Where a 1 mm steel rope leaves the underside of a tool balancer's case, we need a guide that it can slide through all day, also when the operator pulls the tool sideways in any direction with up to 73.5 N on the rope. The case is two sheet-steel halves, 22 mm deep together, that close around the guide: measured from the outlet's centre on the outer face of the 0.8 mm bottom wall, they offer a 10 mm round hole, half in each, and a centred 15.4 mm gap in the 3 mm flange that hangs down along their joint, while a 20 mm roller inside leaves 4 mm of height and sends the rope down 1.5 mm to one side. The rope must stay within 2 mm of the centre, a 23 mm ball clamped on it stops against the guide from below with up to 14.7 N, and the 50,000 we need a year will work in oil mist.

The rope rubs here whenever the tool is pulled sideways, so the bush is acetal, which slides well on steel and stands oil.

- **Bore:** 5 mm lets a 1 mm rope stray (5 − 1) / 2 = 2 mm. Coming down 1.5 mm off centre at mid-depth, it still clears the bore by 0.5 mm.
- **Mouth:** one 4 mm radius carries the rope at any angle up to level. It opens the mouth to 5 + 2 × 4 = 13 mm, which the 15 mm wide plate just holds. The ball seats on the same radius.
- **Holding:** a 1.1 mm groove takes the 0.8 mm wall, so closing the case traps the bush without a fastener. The inner lip reaches 1.4 mm past the hole's edge. The plate's flat sides stand in the flange's gap and stop it spinning.
- **Load:** a level pull presses the 9.8 mm neck on the wall with 73.5 / (9.8 × 0.8) = 9.4 MPa, which is low for acetal.

It is injection moulded, with two side cores for the groove and inner lip.

The model, in OpenSCAD:

```openscad
// Outlet bush. Its groove takes the shells' walls. Its mouth is one radius, on which the rope runs when pulled aside and the ball seats.

$fn = 96;

DRAFT = 1;
PLAY = 0.2;
BUSH_W = 15;
BUSH_L = 17;
BUSH_CORNER = 3.5;
BUSH_H = 3.7;
NECK_HOLE = 10;
GROOVE = 1.1;
BUSH_LIP = 1.5;
BUSH_BORE = 5;
FLARE_R = 4;
BUSH_EDGE = 0.5;

top = GROOVE + BUSH_LIP;
bore = BUSH_BORE / 2;
neck = (NECK_HOLE - PLAY) / 2;
eps = 0.01;

function arc(centre, r, from, to, steps = 24) =
    [for (i = [0 : steps])
        let (a = from + (to - from) * i / steps)
        centre + r * [cos(a), sin(a)]];

// One drafted corner, with its lower edge rounded.
module corner() {
    z = BUSH_EDGE - BUSH_H;
    x = BUSH_CORNER + z * tan(DRAFT) - BUSH_EDGE / cos(DRAFT);
    rotate_extrude()
        polygon(concat(
            [[0, 0], [0, -BUSH_H]],
            arc([x, z], BUSH_EDGE, -90, -DRAFT),
            [[BUSH_CORNER, 0]]
        ));
}

module body() {
    hull()
        for (x = [-1, 1], y = [-1, 1])
            translate([x * (BUSH_W / 2 - BUSH_CORNER), y * (BUSH_L / 2 - BUSH_CORNER), 0])
                corner();
}

module neck_and_lip() {
    rotate_extrude()
        polygon(concat(
            [[0, -eps], [neck, -eps]],
            arc([neck + PLAY, GROOVE - PLAY], PLAY, 180, 90),
            [[neck + BUSH_LIP, GROOVE], [neck + BUSH_LIP, top], [0, top]]
        ));
}

// The bore, with the flare of the mouth below and the rounded lip above.
module rope_way() {
    rotate_extrude()
        polygon(concat(
            [[0, -BUSH_H - eps], [bore + FLARE_R, -BUSH_H - eps]],
            arc([bore + FLARE_R, FLARE_R - BUSH_H], FLARE_R, 270, 180, 48),
            arc([bore + BUSH_LIP, top - BUSH_LIP], BUSH_LIP, 180, 90),
            [[bore + BUSH_LIP, top + eps], [0, top + eps]]
        ));
}

difference() {
    union() {
        body();
        neck_and_lip();
    }
    rope_way();
}
```
